Design the left leaf of a two-leaf cabinet door. Only the right leaf has a lock, yet it must hold both shut. Sizes are from the opening's left side and the cabinet's front plane.
- The opening is 672 mm wide and 442 mm high.
- Hinge screws with 6 mm shoulders stand at top and bottom, 24.5 mm in and 10 mm back. A 3 mm washer lies under the leaf.
- The right leaf starts at 337.5 mm. Its folded edge ends 19.7 mm back.
- A 40 mm strip behind the joint, centred at 336 mm, has its face 21.5 mm back.
- A 12 mm magnet at 324 mm reaches to 20 mm in front of that strip and should hold the leaf lightly.
- The leaf needs a protective earth connection with an M5 stud.
- Indoor use; 24 leaves a year.

The magnet calls for steel, and 1.5 mm DC01 is light and folds cleanly. The leaf is laser-cut, folded and powder coated, which needs no special tooling for 24 a year.

The face is 332 x 436 mm, which leaves 3 mm above, below and towards the right leaf. Flanges 21.5 mm deep on all four sides stiffen it, and the top and bottom ones carry the 6.2 mm hinge holes. Cut-outs of 4 mm free the corners for folding.

The closing flange ends in an outward lip. It reaches 12.5 mm past the leaf's edge, so 9.5 mm of it lies behind the right leaf. Between that leaf and the strip there is 1.8 mm; the 1.5 mm lip fills it with 0.3 mm to spare. The locked right leaf therefore traps the left one. A 5 mm hole in the hinge flange takes the earth stud. The hole and a 15 mm circle round it on the flange's inner face are masked before powder coating, so that stud and earth lug meet bare steel.

The model, in build123d:

```python
"""Plain door.

The origin is the middle of the front face, 168.5 mm from the opening's left side and at half its height.
Seen from the front, x points right and z into the cabinet.
"""

from build123d import *

BED_T = 40
BED_Z = 700
CAB_Z = 118
TUBE_A = 60
TUBE_B = 40
CAB_TOP = BED_Z - BED_T
SILL_Z, LINTEL_Z = CAB_Z + TUBE_A, CAB_TOP - TUBE_B
POST_L = LINTEL_Z - SILL_Z
SHEET, BEND_R = 1.5, 1.5
DOOR_GAP, DOOR_DEPTH, DOOR_RELIEF = 3, 21.5, 4
DOOR_W, DOOR_H = 332, POST_L - 2 * DOOR_GAP
PIVOT_IN, PIVOT_BACK, PIVOT_HOLE = 22, 10, 6.2
LIP = 14
DOOR_STUD_Z = 12
DOWN = (Align.CENTER, Align.CENTER, Align.MAX)
X, Y, Z = Vector(1, 0, 0), Vector(0, 1, 0), Vector(0, 0, 1)


def face_at(origin, normal=Z, x=None):
    return Plane(origin, x_dir=x or (Y if abs(Vector(normal).X) > 0.9 else X), z_dir=normal)


def level(z, normal=Z):
    return face_at((0, 0, z), normal)


def holes(plane, points, d, depth):
    """Round holes that go into the piece from the plane."""
    with Locations(plane), Locations(*points):
        Cylinder(d / 2, depth, align=DOWN, mode=Mode.SUBTRACT)


def rounded(corners):
    """A sketch through corners (x, y) or (x, y, radius)."""
    with BuildSketch() as sketch:
        with BuildLine():
            Polyline(*[c[:2] for c in corners], close=True)
        make_face()
        for x, y, r in [c for c in corners if len(c) > 2 and c[2]]:
            fillet(sketch.vertices().sort_by_distance((x, y, 0))[0], r)
    return sketch.sketch


def channel(width, depth=DOOR_DEPTH, lip=0):
    """Section of a sheet with a flange folded up at each side. The second flange is so deep, and may end in a lip that is folded outward."""
    w, outer = width / 2, BEND_R + SHEET
    end = [(w, depth - SHEET, BEND_R), (w - SHEET + lip, depth - SHEET), (w - SHEET + lip, depth), (w - SHEET, depth, outer)] if lip else [(w, depth), (w - SHEET, depth)]
    return rounded([(-w, DOOR_DEPTH), (-w, 0, outer), (w, 0, outer), *end, (w - SHEET, SHEET, BEND_R), (SHEET - w, SHEET, BEND_R), (SHEET - w, DOOR_DEPTH)])


LEFT_EDGE = (DOOR_DEPTH, LIP)
edge = LEFT_EDGE
cutouts = ()

with BuildPart() as door:
    extrude(Plane.XZ * channel(DOOR_W, *edge), amount=DOOR_H / 2 - DOOR_RELIEF, both=True)
    extrude(Plane.YZ * channel(DOOR_H), amount=DOOR_W / 2 - DOOR_RELIEF, both=True)
    holes(face_at((PIVOT_IN - DOOR_W / 2, DOOR_H / 2, PIVOT_BACK), Y), [(0, 0)], PIVOT_HOLE, DOOR_H)
    holes(face_at((-DOOR_W / 2, 0, DOOR_STUD_Z), -X), [(0, 0)], 5, SHEET)
    for x, y, d in cutouts:
        holes(level(SHEET), [(x, y)], d, SHEET)

result = door.part
```
